A welding robot's wrist has two small cross shafts, each with a mitre gear at one end and a spur gear at the other, that pass up to 28 N m at about 3,000 rpm; this part holds the two 15 × 32 × 9 ball bearings of one such shaft. With z = 0 at the back of the mitre gear, the bearings lie at 0 to 9 and 34 to 43 and the spur gear begins at 47; the wrist casting offers a 52 mm bore below a face at z = 21, with four M6 threads on a 66 mm circle. At one of the two places the part also carries a bearing ring of 80 mm bore from z = 34 to 44 and keeps it from sliding off, and an 80 × 95 × 8 shaft seal runs on the part from z = 26 to 34; ring and seal are in place before the part slides in, spigot first. At the other place it stands in an 85 mm pocket and takes a 15 × 28 × 7 grease seal between its bearings. The yearly need is 800.

Everything here is round and on one axis, so it is turned from C45, with the three bearing seats and the shaft seal's track ground. One part serves both places.

A spigot just under 52 centres it in the casting, and the step at z = 21 seats it. Above that it is 80 across, a sliding fit in the large ring, and a collar of 84 from z = 44 keeps that ring in place. The collar still passes into the 85 mm pocket.

The shaft seal's lip runs on the same 80. The edge at z = 21 meets the lip first; broken by only 0.5, it would be 79 across and could cut or fold it. So a smooth taper leads the lip on, from 75.5 across at z = 21 to the full diameter at z = 26, where the seal begins.

Inside, two 32 mm seats flank a 28 mm bore from z = 9 to 34. Its two ends are the shoulders for the outer rings and set the bearings 34 apart between centres. The same bore fits the seal where one is needed.

The M6 heads sink to z = 36 in 11 mm counterbores, so nothing stands above the top at 45.5, which clears the spur gear by 1.5.

CAD program (CadQuery, mm):

```python
"""Bearing cartridge."""

import cadquery as cq

EDGE = 0.5
FREE = 0.05
HOUSED = 0.004
FLOAT = 0.015
CLEAR = {3: 3.4, 4: 4.5, 5: 5.5, 6: 6.6, 8: 9, 10: 11, 12: 13.5, 16: 17.5}

BEARINGS = {"6002": (15, 32, 9), "6202": (15, 35, 11), "6302": (15, 42, 13), "6906": (30, 47, 9), "NU1006": (30, 55, 13), "NU1009": (45, 75, 16), "6816": (80, 100, 10), "6824": (120, 150, 16)}
SEAT_6002 = BEARINGS["6002"][1] - HOUSED
CARTRIDGE_SEAL = (15, 28, 7)
CARTRIDGE_BOLTS = (66, 4, 6)  # pcd, count, d
CARTRIDGE_SPIGOT = 52
SEAL_TAPER = (75.5, 5)  # leads the shaft seal's lip onto the 80: diameter at the step, and length; smooth and free of burrs
CARTRIDGE = ([(CARTRIDGE_SPIGOT - FREE, 21), (80 - FLOAT, 44), (84, 45.5)], [(SEAT_6002, 9), (CARTRIDGE_SEAL[1], 34), (SEAT_6002, 45.5)])  # it slides into the large bearing ring, and its collar keeps that in place

outer, inner = CARTRIDGE
(spigot, step), (full, shoulder), (collar, top) = outer
(seat, seat_end), (bore, bore_end), _ = inner
front, long = SEAL_TAPER
pcd, count, screw = CARTRIDGE_BOLTS

# (radius, z) up the outside and back down the inside, with the proud corners broken
profile = [
    (spigot / 2 - EDGE, 0),
    (spigot / 2, EDGE),
    (spigot / 2, step),
    (front / 2, step),
    (full / 2, step + long),
    (full / 2, shoulder),
    (collar / 2 - EDGE, shoulder),
    (collar / 2, shoulder + EDGE),
    (collar / 2, top - EDGE),
    (collar / 2 - EDGE, top),
    (seat / 2 + EDGE, top),
    (seat / 2, top - EDGE),
    (seat / 2, bore_end),
    (bore / 2 + EDGE, bore_end),
    (bore / 2, bore_end - EDGE),
    (bore / 2, seat_end + EDGE),
    (bore / 2 + EDGE, seat_end),
    (seat / 2, seat_end),
    (seat / 2, EDGE),
    (seat / 2 + EDGE, 0),
]

result = (
    cq.Workplane("XZ")
    .polyline(profile)
    .close()
    .revolve(360, (0, 0), (0, 1))
    .copyWorkplane(cq.Workplane("XY", origin=(0, 0, top)))
    .polarArray(pcd / 2, 180 / count, 360, count)
    .cboreHole(CLEAR[screw], 11, top - (step + 15))
)
```
